Two flat aluminium discs, 0.8 mm thick and 7 mm apart, form a suction wheel. This part stands between them, six to a wheel, drives the air outward and holds the discs together.

- Discs: 120 mm across; the front one has a 43.6 mm inlet. Both can be pierced to suit.
- Speed: up to 25,300 rpm; usually about 22,000 rpm at 30 l/s.
- The air arrives without swirl. Power should not climb steeply as the flow rises.
- Fixed parts run close: nothing may stand more than 1 mm outside the discs.
- The wheel is balanced afterwards, so all vanes must be alike.
- No welding.
- 2.4 million a year.

Most of the load is the vane's own weight at speed, so it is light: 0.8 mm 5052-H32 aluminium, blanked and curved in a die. This alloy also lets the tabs be crushed without cracking.

The vane is an arc of 42 mm radius from 22.6 mm to 59.2 mm from the axis, starting just outside the inlet. At 22,000 rpm and 30 l/s the air meets the inner end at about 30° to the rim's direction, and the vane stands at 33°. It leaves at 23°, trailing the rotation, so that power climbs less steeply with the flow.

Each edge has four tabs, 3 mm wide, that pass through slots in the disc and are crushed into heads 0.5 mm high, half the room allowed. The free tab is 2.15 mm long, which is just the metal that a head of 1.8 x 3.6 mm needs. The vane weighs 1.1 g and pulls about 0.0011 × 0.039 × 2,649² = 300 N, or 38 N on each of eight tabs. That is 16 MPa in shear.

CAD program (CadQuery, mm):

```python
"""Impeller vane. The origin is the centre of its arc, level with the back disc's inner face; the wheel's axis is parallel to Z at X = -26, Y = 0, and Z runs toward the front disc."""

import cadquery as cq

SHEET = 0.8  # thickness of the vane and of each disc
TAB = 3
TAB_HEAD = (1.8, 3.6, 0.5)
IMPELLER = dict(radius=42, start=28, span=91, high=7, tabs=(0.1, 0.41, 0.69, 0.94))
UP = (True, True, False)


def tab_places(vane):
    """Where a vane's tabs stand, about the centre of its arc."""
    return [180 - vane["start"] - f * vane["span"] for f in vane["tabs"]]


vane = IMPELLER

strip = (
    cq.Workplane("XZ")
    .center(vane["radius"], vane["high"] / 2)
    .rect(SHEET, vane["high"])
    .revolve(vane["span"], (-vane["radius"], 0, 0), (-vane["radius"], 1, 0))
    .rotate((0, 0, 0), (0, 0, 1), 180 - vane["start"] - vane["span"])
)

tab = (
    cq.Workplane("XY", origin=(vane["radius"], 0, vane["high"]))
    .box(SHEET, TAB, SHEET, centered=UP)
    .union(
        cq.Workplane("XY", origin=(vane["radius"], 0, vane["high"] + SHEET))
        .box(*TAB_HEAD, centered=UP)
    )
)
foot = tab.mirror("XY", (0, 0, vane["high"] / 2))

for angle in tab_places(vane):
    strip = strip.union(tab.rotate((0, 0, 0), (0, 0, 1), angle))
    strip = strip.union(foot.rotate((0, 0, 0), (0, 0, 1), angle))

result = strip
```
